This plate presses hardened spikes into the end face of a 1,350 kg carbon block. A gripper has two for each of ten blocks, so we need forty a year.

Take the pad's pivot pin as datum. It runs level along the row, 56 mm behind the plate's back. Two 12 mm lugs join the back to the pin. They start 56 mm either side of the middle and run from 145 mm below the pin to 163 mm above it.

Six spikes screw in from the front. They have M12 shanks 15 mm long and hexagon heads 24 mm across flats. The pad pushes with 15.5 kN, along a line 38 mm above the pin. No spike may stand more than 85 mm above the pin, or it would prop the clamp shut. The block's face is 790 mm wide, and reaches 305 mm below the pin and 335 mm above it.

The thrust runs 38 mm above the pin, so the spikes must stand on both sides of that line or the pad would tip. One row sits 30 mm below the pin and the other 70 mm above it, inside the 85 mm limit. The upper row takes 68 / 100 of the thrust, about 3.5 kN a spike.

Along the row the spikes stand at 0 and 110 mm either way. That keeps their threads clear of the lugs.

S355 plate 15 mm thick gives the whole shank a thread. The outer spikes overhang the lugs by 42 mm and bring 5.2 kN a side. Spread over the plate's height, that bends it with about 17 MPa.

At 350 mm tall, the plate leaves room for a weld above and below the lugs. It is 310 mm wide with 35 mm corners. It is laser-cut and then tapped after the lugs are welded on, so weld heat cannot spoil the threads.

CAD program (CadQuery, mm):

```python
"""Pad plate. The origin is the middle of its back, level with the pin and 56 in front of it; x runs along the row, y up and z toward the block."""

import cadquery as cq

PAD_W, PAD_H, PAD_T, PAD_R = 310, 350, 15, 35
SPIKE_M = 12
SPIKES = [(x, y) for x in (-110, 0, 110) for y in (-30, 70)]

result = (
    cq.Workplane("XY")
    .rect(PAD_W, PAD_H)
    .extrude(PAD_T)
    .edges("|Z")
    .fillet(PAD_R)
    .cut(cq.Workplane("XY").pushPoints(SPIKES).circle(SPIKE_M / 2).extrude(PAD_T))
)
```
